An axial pump in a pool robot draws water from a closed chamber below and blows it out through a grille above. We need the passage round its impeller. Heights are from the tops of four posts that carry it.

- Posts: on a 41 mm radius, at 30, 150, 210 and 330 degrees, for 3.5 mm screws.
- Impeller: 56 mm across, from 6 to 24.5 mm high, up to 4,300 rpm. It must never touch, yet little water may slip back past its tips.
- The chamber's roof has a 64.4 mm hole between 33 and 36 mm. The passage goes up through it with little leakage.
- The grille's spigot, 56.5 mm across, reaches down to 44 mm, and its flange lies at 47 mm.
- The chamber's walls stand 40 mm ahead of the axis and 50 mm to either side.
- Flow is about 200 litres a minute, in pool water.
- Yearly number: 30,000.

Tip clearance decides the bore. It tapers from 58.4 mm at the impeller's foot to 57.9 at its top, which leaves 1.2 to 0.95 mm a side. The taper is also the mould's draft.

Water turns in from all round, so the lower end is a bell mouth that opens to 70 mm over 6 mm of height. A sharp edge there would make the flow break away just before the vanes. One core, drawn downward, forms mouth and bore without a joint line in the passage.

At the top, a recess 3.5 mm deep and 58.5 mm wide takes the grille's spigot with 1 mm of play a side, and a chamfer leads it in. The wall is about 2.5 mm. That makes the outside 62.7 mm at the chamber's roof and leaves a 0.9 mm ring for leakage. A 3 mm flange with four round ears sits on the posts. Moulded ABS is stiff enough, since the pressures are small.

The part in FreeCAD (millimetres):

```python
"""Duct."""

import math
import FreeCAD as App
import Part
from FreeCAD import Vector


def sin(degrees):
    return math.sin(math.radians(degrees))


def cos(degrees):
    return math.cos(math.radians(degrees))


WALL = 3
CLEAR = {2.9: 3.2, 3.5: 3.9, 4.2: 4.6, 3: 3.4, 4: 4.5, 5: 5.5}
IMPELLER_D = 56
DUCT_Z = 155
DUCT_TOP = 201.5
DUCT_WALL = 2.5
DUCT_MOUTH = 3.5
DUCT_SCREWS = [(41 * cos(a), 41 * sin(a)) for a in (30, 150, 210, 330)]


def section(steps):
    """Half a section, in radius and height, to revolve; a pair of points is an arc through the first to the second."""
    edges, last = [], Vector(steps[0][0], 0, steps[0][1])
    for step in [*steps[1:], steps[0]]:
        points = step if isinstance(step[0], tuple) else [step]
        ends = [Vector(r, 0, z) for r, z in points]
        if (ends[-1] - last).Length > 1e-6:
            curve = Part.Arc(last, *ends) if len(ends) == 2 else Part.LineSegment(last, *ends)
            edges.append(curve.toShape())
        last = ends[-1]
    return Part.Face(Part.Wire(edges))


height, throat, bell = DUCT_TOP - DUCT_Z, IMPELLER_D / 2 + 1, 6

bosses = [Part.makeCylinder(6, WALL, Vector(x, y, 0)) for x, y in DUCT_SCREWS]
holes = [Part.makeCylinder(CLEAR[3.5] / 2, WALL + 2, Vector(x, y, -1)) for x, y in DUCT_SCREWS]
# the bore ends inside the rim of the bell, so that the two overlap
bore = Part.makeCylinder(throat + bell + 0.25, WALL + 2, Vector(0, 0, -1))
flange = Part.makeCylinder(throat + bell + 2, WALL).multiFuse(bosses).cut([bore, *holes])

tube = section([(throat + bell, 0), (throat + bell + 0.5, 0), (throat + bell + 0.5, WALL), ((throat + 3.7, 4.4), (throat + DUCT_WALL + 0.2, 7.5)), (throat + DUCT_WALL - 0.3, height - 0.6), (throat + DUCT_WALL - 0.6, height),
                (throat + 0.9, height), (throat + 0.3, height - 1), (throat + 0.25, height - DUCT_MOUTH), (throat - 0.3, height - DUCT_MOUTH), (throat + 0.2, bell), ((throat + 1.9, 1.8), (throat + bell, 0))])
tube = tube.revolve(Vector(0, 0, 0), Vector(0, 0, 1), 360)

result = flange.fuse(tube).removeSplitter()
Part.show(result)
```
